This is the pressure body of a small pneumatic gripper, and it bolts to a robot. Datum: centre of the top face; X across the width, depths downward.

- A 26 mm piston lands on a floor 36 mm down. Its foot, 15.5 mm across, reaches 1 mm lower and must not touch. Its seal travels between 11.7 and 29.5 mm down.
- A cover, 26.76 mm across and 4.5 mm high, sits flush with the top. Its O-ring needs a 26.8 mm bore and is 27.2 mm across when free in its groove.
- Top: M3 screws at (±18.8, ±10.7), entering 6 mm; 3 mm dowels at (14, −10.7) and (−14, 10.7).
- Base: M4 screws at (18.8, −10.7) and (−18.8, 10.7); 3 mm dowels at the other two corners.
- Two M5 air ports on one narrow side.
- A switch T-slot in each narrow side: mouth 5.3 mm, chamber 6.5 × 3.5 mm.
- 8 bar; room 55 × 32 mm; 3,000 a year.

The T-slots run the full height, so an extruded 6063-T6 section supplies them and the outline together. It is sawn, milled to 41 mm, bored and hard anodised for the sliding seal.

At 48 × 29 mm the wall is 1.5 mm beside the bore and 1.1 mm beside the cover's seat, where 8 bar stresses it to 0.8 × 13.4 / 1.1 = 10 MPa. The floor is 5 mm thick, with a well 16.5 mm across and 1.6 mm deep that clears the piston's foot by 0.6 mm.

The cover's 26.8 mm seat goes 6.8 mm down, past the upper air drilling at 5.8 mm. The piston seal therefore passes that hole's edge without rubbing on its way in. Cones of 20° lead the seals into both bores.

The lower port is 34.8 mm down, below the seal's travel. Both ports sit 5.2 mm to one side of the middle and the T-slot 4 mm to the other, so they do not meet. About 3 mm of metal stays between slot and bore.

The model, in CadQuery:

```python
"""Cylinder block. The origin is the centre of the base, with z upward; the top face, from which the brief measures, is at z = 41."""

import math
import cadquery as cq

PITCH = {3: 0.5, 4: 0.7, 5: 0.8}  # ISO metric coarse
PIN_PRESS = 0.02  # a pin's hole is reamed this much under the pin
DRILL_POINT = 140
LEAD_IN = 0.3
SEAL_LEAD = 20  # degrees, of every cone that leads a seal in
BLOCK_W, BLOCK_D, BLOCK_H = 48, 29, 41
BLOCK_BEVEL = 0.8  # on the upright corners
PROFILE_R = 0.5  # corner radius of the extruded section
BORE = 26
FLOOR = 5  # under the blind bore
WELL_D, WELL_DEPTH = 16.5, 1.6  # room in the floor for the piston's foot
GLAND_D, GLAND_DEPTH = 26.8, 6.8  # seat of the cover; it runs past the upper airway, so the piston seal clears that edge
GLAND_MOUTH = 27.5  # wider than the cover's free O-ring
GROOVE_Y, GROOVE_W = 4, 5.3  # mouth of the T-slot for a magnetic cylinder switch
GROOVE_THROAT = 4.5  # its inner end
GROOVE_ROOM_W, GROOVE_ROOM_DEPTH = 6.5, 3.5  # its chamber, and the twin on the left side
PORT, PORT_Y, PORT_Z, PORT_PITCH = 5, 5.2, 6.2, 29  # M5 air ports: the lower opens, the upper closes
PORT_THREAD, PORT_DRILL, AIRWAY = 6, 7.5, 1.5  # depths, and the drilling to the bore
BASE_SCREW, BASE_THREAD, BASE_DRILL = 4, 8, 10  # two M4 in the base
BASE_DOWEL_DEPTH = 6  # two 3 H8 holes in the base
PIVOT_X = 18.8
SCREW_X, SCREW_Y = PIVOT_X, 10.7  # four M3 in the top; the base holes share their places
BODY_SCREW = 3
BODY_THREAD = 7.5
BODY_DRILL = 9
DOWEL = 3
DOWEL_X = 14
DOWEL_SET = 5.5
REAM_STOCK, REAM_RUNOUT = 0.2, 1  # drill under a reamer, and how much deeper it goes
GLAND_Z = BLOCK_H - GLAND_DEPTH
BORE_LEAD_H, GLAND_LEAD_H = (step / 2 / math.tan(math.radians(SEAL_LEAD)) for step in (GLAND_D - BORE, GLAND_MOUTH - GLAND_D))
DOWEL_PRESS = DOWEL - PIN_PRESS
SCREWS = [(sx * SCREW_X, sy * SCREW_Y) for sx, sy in ((1, -1), (1, 1), (-1, 1), (-1, -1))]
DOWELS = [(DOWEL_X, -SCREW_Y), (-DOWEL_X, SCREW_Y)]
BASE_SCREWS, BASE_DOWELS = SCREWS[0::2], SCREWS[1::2]
PORTS = [PORT_Z, PORT_Z + PORT_PITCH]


def point_length(d):
    """Height of a drill's cone."""
    return d / 2 / math.tan(math.radians(DRILL_POINT / 2))


def turned(profile):
    """The solid that a closed list of (radius, z) sweeps about Z."""
    return cq.Workplane("XZ").polyline(profile).close().revolve(360, (0, 0, 0), (0, 1, 0))


def blind_hole(d, depth, drill, drill_depth, mouth=None):
    """A tapped or reamed hole down from z = 0: lead-in, full size, then the drilled end with its cone."""
    lead = (mouth - d) / 2 if mouth else LEAD_IN
    return turned([(0, 0), (d / 2 + lead, 0), (d / 2, -lead), (d / 2, -depth), (drill / 2, -depth),
                   (drill / 2, -drill_depth), (0, -drill_depth - point_length(drill))])


def tapped(d, thread, drill_depth, mouth=None):
    return blind_hole(d, thread, d - PITCH[d], drill_depth, mouth)


def reamed(d, depth):
    return blind_hole(d, depth, round(d - REAM_STOCK, 1), depth + REAM_RUNOUT)


def underside(hole):
    """The hole turned over, to go up into a piece from z = 0."""
    return hole.rotate((0, 0, 0), (1, 0, 0), 180)


def extruded_block():
    """The extruded section, with a switch groove in each narrow side."""
    throat_x = BLOCK_W / 2 - GROOVE_THROAT
    slot = (
        cq.Workplane("XY")
        .center(BLOCK_W / 2, -GROOVE_Y)
        .rect(2 * GROOVE_THROAT, GROOVE_W)
        .extrude(BLOCK_H)
        .center(-GROOVE_THROAT - GROOVE_ROOM_DEPTH / 2, 0)
        .rect(GROOVE_ROOM_DEPTH, GROOVE_ROOM_W)
        .extrude(BLOCK_H)
    )
    return (
        cq.Workplane("XY")
        .rect(BLOCK_W, BLOCK_D)
        .extrude(BLOCK_H)
        .edges("|Z")
        .chamfer(BLOCK_BEVEL)
        .cut(slot)
        .cut(slot.rotate((0, 0, 0), (0, 0, 1), 180))
        .edges("|Z")
        .filter(lambda e: abs(abs(e.Center().x) - throat_x) < 0.01)
        .fillet(PROFILE_R / 2)
        .edges("|Z")
        .filter(lambda e: abs(abs(e.Center().x) - throat_x) > PROFILE_R)
        .fillet(PROFILE_R)
    )


block = extruded_block().cut(
    turned([(0, FLOOR - WELL_DEPTH), (WELL_D / 2, FLOOR - WELL_DEPTH), (WELL_D / 2, FLOOR - LEAD_IN), (WELL_D / 2 + LEAD_IN, FLOOR),
            (BORE / 2, FLOOR), (BORE / 2, GLAND_Z - BORE_LEAD_H), (GLAND_D / 2, GLAND_Z), (GLAND_D / 2, BLOCK_H - GLAND_LEAD_H),
            (GLAND_MOUTH / 2, BLOCK_H), (0, BLOCK_H)])
)
# joint face
for x, y in SCREWS:
    block = block.cut(tapped(BODY_SCREW, BODY_THREAD, BODY_DRILL).translate((x, y, BLOCK_H)))
for x, y in DOWELS:
    block = block.cut(reamed(DOWEL_PRESS, DOWEL_SET).translate((x, y, BLOCK_H)))
# mounting face
for x, y in BASE_SCREWS:
    block = block.cut(underside(tapped(BASE_SCREW, BASE_THREAD, BASE_DRILL)).translate((x, y, 0)))
for x, y in BASE_DOWELS:
    block = block.cut(underside(reamed(DOWEL, BASE_DOWEL_DEPTH)).translate((x, y, 0)))
# air ports
for z in PORTS:
    port = tapped(PORT, PORT_THREAD, PORT_DRILL, PORT + LEAD_IN).rotate((0, 0, 0), (0, 1, 0), 90)
    airway = cq.Workplane("YZ").center(PORT_Y, z).circle(AIRWAY / 2).extrude(BLOCK_W / 2)
    block = block.cut(port.translate((BLOCK_W / 2, PORT_Y, z))).cut(airway)

result = block
```
